A vertical slide locks by gripping a fixed 6 mm rod. Please design the holder for the rod's ends; one serves the top, one the bottom, so we need 600 a year.

Everything mounts on a flat aluminium plate, 8 mm thick, which can be drilled. The slide's rail is 12 mm wide, 8 mm high and 100 mm long, and a holder sits against each end of it. The rod is parallel to the rail, 35 mm from the plate, and 110 mm long, so it enters each holder by 5 mm. The gripping lever decides the rod's exact line, so the rod must be able to find it sideways.

The holder also stops the slide's carriage, which is 27 mm wide and reaches 13 mm from the plate. The slide's arm hangs in front of the lower holder, 45 mm from the plate, with a 2.8 mm fillet in its upper corner, so the holder may reach no further out than 42 mm. The locked slide loads the rod with up to 24 N along its length.

A plain block does all three jobs: it stands on the plate, blocks the carriage and closes off the rod's end. It is sawn from 6061 flat bar, 42 x 20 x 10 mm, then drilled and tapped. No milled shape is needed.

The rod's hole is 6.6 mm wide and 5 mm deep. That gives 0.3 mm of play all round, so the rod lines up with the lever instead of jamming the slide. The 5 mm floor under it takes the axial push. It is finished with a flat-bottomed drill, because the cone that a common drill leaves would centre the rod. Beyond the hole 3.7 mm of metal remains.

Two M4 threads, 12 mm apart, enter the foot for screws through the plate. The 24 N acts 35 mm out, and the foot tips about an edge 5 mm from the screws: 24 x 35 / 5 = 168 N, or 84 N a screw. That is light for M4. Top and bottom use the same block, turned over.

The part in CadQuery (millimetres):

```python
"""Rod holder, drawn as the lower one. The plate is at x = -13, and x = 0 is level with the carriage's outer face; z = 0 is the face against the rail's end."""

import cadquery as cq

LOOSE = 0.3
CARRIAGE_H = 13
ROD_X, ROD_D, ROD_SEAT, ROD_HOLDER_T, ROD_HOLDER_END, ROD_HOLDER_YS = 22, 6, 5, 10, 29, (-6, 6)
PITCH = {2.5: 0.45, 3: 0.5, 4: 0.7, 5: 0.8, 6: 1}


def tapped(workplane, d, depth):
    """Blind threads, with the tap drill two pitches deeper."""
    return workplane.cboreHole(d - PITCH[d], d, depth, depth + 2 * PITCH[d])


body = (
    cq.Workplane("XY", origin=(-CARRIAGE_H, 0, -ROD_HOLDER_T))
    .box(CARRIAGE_H + ROD_HOLDER_END, 2 * ROD_HOLDER_T, ROD_HOLDER_T, centered=(False, True, False))
    .faces(">Z")
    .workplane(origin=(ROD_X, 0, 0))
    .hole(ROD_D + 2 * LOOSE, ROD_SEAT)  # the rod floats, and lines up with the lever
)

result = tapped(
    body.faces("<X").workplane(centerOption="CenterOfBoundBox").pushPoints([(y, 0) for y in ROD_HOLDER_YS]),
    4,
    10,
)
```
